- Holds the shaft seal where a painting robot's forearm turns in its housing.
- Datum: the housing's front face on the roll axis, forward positive.
- Housing: aluminium, 18 mm thick there, with a 70 mm bore.
- Spindle through the middle: 60 mm, hard-chromed, turns ±170° at up to 225°/s.
- Seal: standard 60 x 70 x 7 mm lip seal, pressed in from the front.
- The forearm's end, 88 mm across, turns at 12 mm ahead of the datum. It has a notch at its rim for a 3.175 mm gauge key, at 166° from the x axis; this part needs the matching one.
- No load but the seal's drag. Paint and solvent in front.
- Annual need: 150.

The seal must run true to the spindle, so its bore and the ring's locating spigot have to share an axis. Turning gives that. The spigot is 69.98 mm and enters the housing by 2 mm.

Between the housing and the turning forearm there are 12 mm. I make the ring 11 mm thick and leave 1 mm. The seal's seat is 70 mm wide and 7 mm deep, with a shoulder behind it that clears the spindle by 1 mm.

The outside is 92 mm. Four M4 screws stand on an 81 mm circle, midway between seat and rim, so their 7.5 mm counterbores leave 1.75 mm on each side. They are 5 mm deep and the heads stay below the face. At the ring's back, paint and solvent could creep round the seal. Between the spigot and the screw holes that face is only 3.3 mm wide, which leaves little room for an O-ring's groove, so I have it laid in solvent-resistant flange sealant when the ring is screwed on. The bead runs all round inside the screws, because their holes are open to the front.

The zero notch is milled 3 mm deep into the front. The material is 6061, painted.

CAD program (CadQuery, mm):

```python
"""Seal ring."""

import cadquery as cq

CLEAR = {3: 3.4, 4: 4.5, 5: 5.5, 6: 6.6, 8: 9, 12: 13.5}
NOTCH, NOTCH_DEPTH = 3.175, 3  # an axis is at zero when a gauge key lies in the notches on both sides of its joint
EDGE = 0.5  # lead-in chamfer
PLAY = 0.02  # taken off the spigot's diameter
LEAST_BODY = 70  # the roll axis's reducer; its 70 mm body sits in the same bore as the spigot

RING_D, RING_T, RING_PILOT, RING_CIRCLE, RING_SINK, ROLL_SEAL = 92, 11, 2, 81, 5, (60, 70, 7)
SPINDLE_D = ROLL_SEAL[0]
FOREARM_COLLAR = 88
RADIAL_POSE = -14

RING_CBORE = 7.5
ROLL_MARK = RADIAL_POSE + 180  # 166 degrees from the x axis, as on the forearm
RING_NOTCH = 10  # length
SEAL_RING = [(SPINDLE_D + 2, -RING_PILOT), (LEAST_BODY - PLAY, -RING_PILOT), (LEAST_BODY - PLAY, 0), (RING_D, 0), (RING_D, RING_T), (ROLL_SEAL[1], RING_T),
             (ROLL_SEAL[1], RING_T - ROLL_SEAL[2]), (SPINDLE_D + 2, RING_T - ROLL_SEAL[2])]


def outside_corner(edge):
    """All turned corners but the spigot's root and the foot of the seal's seat."""
    at_body = abs(edge.radius() - LEAST_BODY / 2) < 0.1
    return not (at_body and -1 < edge.Center().z < RING_T - 1)


# the back, at z = 0, is laid in flange sealant between spigot and screws
ring = (
    cq.Workplane("XZ")
    .polyline([(d / 2, z) for d, z in SEAL_RING])
    .close()
    .revolve(360, (0, 0, 0), (0, 1, 0))
    .edges("%CIRCLE")
    .filter(outside_corner)
    .chamfer(EDGE)
)

ring = (
    ring.copyWorkplane(cq.Workplane("XY", origin=(0, 0, RING_T)))
    .polarArray(RING_CIRCLE / 2, 45, 360, 4)
    .cboreHole(CLEAR[4], RING_CBORE, RING_SINK)
)

notch = (
    cq.Workplane("XY", origin=(0, 0, RING_T - NOTCH_DEPTH))
    .center(FOREARM_COLLAR / 2 - NOTCH_DEPTH + RING_NOTCH / 2, 0)
    .slot2D(RING_NOTCH, NOTCH)
    .extrude(NOTCH_DEPTH + 0.5)
    .rotate((0, 0, 0), (0, 0, 1), ROLL_MARK)
)

result = ring.cut(notch)
```
